In a liquid-cooled welding torch the gas nozzle must be replaceable by hand, insulated from the live neck, and cooled through whatever holds it. Design that holder.

It sits on a ceramic bush on the neck's cooled end and is never taken off. From the neck's end as datum, forward positive, the bush is 23 mm wide from −22 to +4 and 18 mm wide from there to +19. Inside the bush everything is live.

The nozzle has an inside thread M24 × 1.5, is 28 mm wide outside, and its rear face is to stop at +6. Its thread reaches forward to +20.

Arc heat enters through the nozzle, and spatter lands on every open surface. Spatter must not easily bridge the ceramic. One per torch, 300 torches a year.

Heat has to cross from the nozzle to the cooled neck, so I want metal with a long, close fit on the ceramic. The seat is turned from C360 brass and chromed, so that spatter doesn't stick.

Its bore follows the bush with 0.1 mm for cement: 23.1 mm over 20 mm of length, then 18.1 mm over 13 mm. The step between them stops it on the bush.

The front carries an M24 × 1.5 thread, 8 mm long, behind it a 22 mm relief, and then a 28 mm shoulder at +6. The nozzle screws up to that shoulder, which adds a face for heat to cross. At the relief the wall is thinnest, 1.95 mm.

The seat ends 2 mm short of the bush in front and 6 mm short behind. That bare ceramic keeps spatter from joining seat and live metal.

The model, in CadQuery:

```python
"""Nozzle seat."""

import cadquery as cq

NECK_SKIN = 23
BOND = 0.1  # play of a brazed or glued seat
NOZZLE_THREAD = (24, 17, 9)
NOZZLE_RELIEF = (22, 6, 9)

BUSH_STEP = 4
BUSH_NOSE = 18
NOZZLE_D = 28
SEAT_BOTTOM = -16

thread_d, thread_top, thread_bottom = NOZZLE_THREAD
relief_d, relief_bottom, relief_top = NOZZLE_RELIEF

seat = (
    cq.Workplane("XY", origin=(0, 0, SEAT_BOTTOM))
    .circle(NOZZLE_D / 2)
    .extrude(relief_bottom - SEAT_BOTTOM)
    .faces("<Z")
    .edges()
    .chamfer(1)
    .faces(">Z")
    .workplane()
    .circle(relief_d / 2)
    .extrude(relief_top - relief_bottom)
    .faces(">Z")
    .workplane()
    .circle(thread_d / 2)
    .extrude(thread_top - thread_bottom)
    .faces(">Z")
    .edges()
    .chamfer(1)
    .faces("<Z")
    .workplane()
    .cboreHole(BUSH_NOSE + BOND, NECK_SKIN + BOND, BUSH_STEP - SEAT_BOTTOM)
)

result = seat
```
